This part joins an actuator's shaft to its table and hits the end stops. Datum is the rear face of the table's ball bearing; "behind" means toward the actuator.

- Bearing: 17 mm bore, 5 wide; touch its inner ring only, up to 19.9 mm across.
- Shaft: 4.97 mm, ending 4 ahead in a cone 2.5 long, with a flat 2 mm off the axis from 7 behind to 2.5 ahead. At mid-stroke the flat faces up. A 15 × 5.4 × 2.5 strap with two M2.5 screws 9 apart presses on it, centred 3.5 behind.
- Stops: two flat-pointed M5 bolts from above, 6.75 mm either side of the shaft and 10.7 behind, ending 3.5 mm above its axis for a 180 degree stroke.
- Cavity: 23 mm across, floor 13.5 behind.
- Table: 17 mm socket, floor 7 ahead; three M3 screws on an 11 mm circle, a 3 mm dowel on the same circle midway between two, on top at mid-stroke.

Each stop strikes with 1.1 kN. The shaft brings 0.51 N m. 4,000 a year.

A blow of 1.1 kN at every stop calls for steel that can be hardened where it is hit. I turn the lever from heat-treated 42CrMo4, mill arm, clamp face and holes, and induction harden the arm's end.

The arm is 7 mm wide, so its flanks meet the bolt points squarely at 180 degrees. It is 5.5 mm deep and blends into a 9 mm hub with 3.5 mm radii. Where those radii end, the bolt's force acts 2.9 mm out and bends the arm with about 70 MPa, even without help from the disc ahead of it. That 19.5 mm disc clears the bolts by 0.7 mm.

The clamp face lies 1.7 mm off the axis, 0.3 below the shaft's flat, so the strap bears on the flat first.

The journal is ground to 17.005 mm for a light press in the bearing. Its last 2 mm are 16.97 mm, to slide into the table's socket. The 19.5 mm shoulder touches only the inner ring.

The part in CadQuery (millimetres):

```python
"""Stopper lever. Clamped on the shaft's flat; its journal runs in the table bearing and centres the table.

Z runs along the axis toward the table; the brief's datum, the bearing's rear face, is at Z = 26. Y points up at mid-stroke.
"""

from math import cos, radians, sin, tan
import cadquery as cq

DRILL_POINT = 140
EDGE, LEAD_IN = 0.3, 0.5
RING_FIT = 0.005
SLIP = 0.03
WINDOW_Z = 22.5
TABLE_BEARING_BORE, TABLE_BEARING_WIDTH = 17, 5
TABLE_SEAT_Z = 26
COLLAR_Z = TABLE_SEAT_Z + TABLE_BEARING_WIDTH
SHAFT_D = 5
LEVER_Z, CLAMP_Z, ARM_Z, SHOULDER_Z, LEVER_FRONT_Z = 13, 18, 18.5, 25.3, 33
LEVER_D, LEVER_HUB_D, ARM_W, ARM_ROOT_R, CLAMP_Y = 19.5, 9, 7, 3.5, 1.7
RETAINER_PITCH = 9
TABLE_PCD = 11
TABLE_DOWEL_D = 3
TABLE_DOWEL_L = 8

# Holes: d, depth, drill, drill_depth, mouth
RETAINER_HOLE = (2.5, 4.2, 2.05, 5.2, 2.7)
LEVER_DOWEL_HOLE = (TABLE_DOWEL_D, TABLE_DOWEL_L / 2, 2.8, 5, 3.6)  # blind, so that the dowel is shut in
LEVER_SCREW_HOLE = (3, 5, 2.5, 6, 3.3)


def polar(radius, angle):
    return radius * cos(radians(angle)), radius * sin(radians(angle))


def bolt_circle(diameter, count, first):
    return [polar(diameter / 2, first + k * 360 / count) for k in range(count)]


def turned(points):
    """A solid turned about Z from a profile of (radius, z)."""
    return cq.Workplane("XZ").polyline(points).close().revolve(360, (0, 0, 0), (0, 1, 0))


def hole_shape(d, depth, drill, drill_depth, mouth):
    """What countersink, drill and tap or reamer take out of a face at z = 0."""
    r, tip = d / 2, drill / 2 / tan(radians(DRILL_POINT / 2))
    over = EDGE / 2
    return turned([
        (0, over),
        (mouth / 2 + over, over),
        (r, r - mouth / 2),
        (r, -depth),
        (drill / 2, -depth),
        (drill / 2, -drill_depth),
        (0, -drill_depth - tip),
    ])


def at_z(spots, z):
    return [(x, y, z) for x, y in spots]


TABLE_SPOTS, TABLE_DOWEL_SPOTS = bolt_circle(TABLE_PCD, 3, 30), bolt_circle(TABLE_PCD, 1, 90)
RETAINER_SPOTS = [(side * RETAINER_PITCH / 2, CLAMP_Y, WINDOW_Z) for side in (-1, 1)]

journal_r = (TABLE_BEARING_BORE - SLIP) / 2
seat_r = (TABLE_BEARING_BORE + RING_FIT) / 2
lever = turned([
    (0, LEVER_FRONT_Z),
    (journal_r - EDGE, LEVER_FRONT_Z),
    (journal_r, LEVER_FRONT_Z - EDGE),
    (journal_r, COLLAR_Z),
    (seat_r, COLLAR_Z - LEAD_IN),
    (seat_r, TABLE_SEAT_Z),
    (LEVER_D / 2, TABLE_SEAT_Z),
    (LEVER_D / 2, LEVER_Z),
    (0, LEVER_Z),
])

# The lever's hub and the arm that strikes the adjusting bolts, drawn on past the rim.
arm_length = LEVER_D / 2 + 1
root_y = -((LEVER_HUB_D / 2) ** 2 - (ARM_W / 2) ** 2) ** 0.5
arm = (
    cq.Workplane("XY", origin=(0, 0, LEVER_Z))
    .circle(LEVER_HUB_D / 2)
    .extrude(ARM_Z - LEVER_Z)
    .union(
        cq.Workplane("XY", origin=(0, 0, LEVER_Z))
        .center(0, -arm_length / 2)
        .rect(ARM_W, arm_length)
        .extrude(ARM_Z - LEVER_Z)
    )
    .edges("|Z")
    .edges(cq.selectors.BoxSelector((-ARM_W, root_y - 0.1, LEVER_Z), (ARM_W, root_y + 0.1, ARM_Z)))
    .fillet(ARM_ROOT_R)
)
around_arm = cq.Workplane("XY", origin=(0, 0, LEVER_Z)).circle(LEVER_D).extrude(ARM_Z - LEVER_Z).cut(arm)
lever = lever.cut(around_arm)

clamp_window = cq.Workplane("XY", origin=(0, CLAMP_Y, CLAMP_Z)).box(
    LEVER_D, LEVER_D, SHOULDER_Z - CLAMP_Z, centered=(True, False, False)
)
lever = lever.cut(clamp_window)

lever = lever.faces("<Z").workplane(origin=(0, 0, LEVER_Z)).cskHole(SHAFT_D, SHAFT_D + 2 * EDGE, 90)

retainer_hole = hole_shape(*RETAINER_HOLE).rotate((0, 0, 0), (1, 0, 0), -90)
for spot in RETAINER_SPOTS:
    lever = lever.cut(retainer_hole.translate(spot))
for spot in at_z(TABLE_SPOTS, LEVER_FRONT_Z):
    lever = lever.cut(hole_shape(*LEVER_SCREW_HOLE).translate(spot))
for spot in at_z(TABLE_DOWEL_SPOTS, LEVER_FRONT_Z):
    lever = lever.cut(hole_shape(*LEVER_DOWEL_HOLE).translate(spot))

result = lever
```
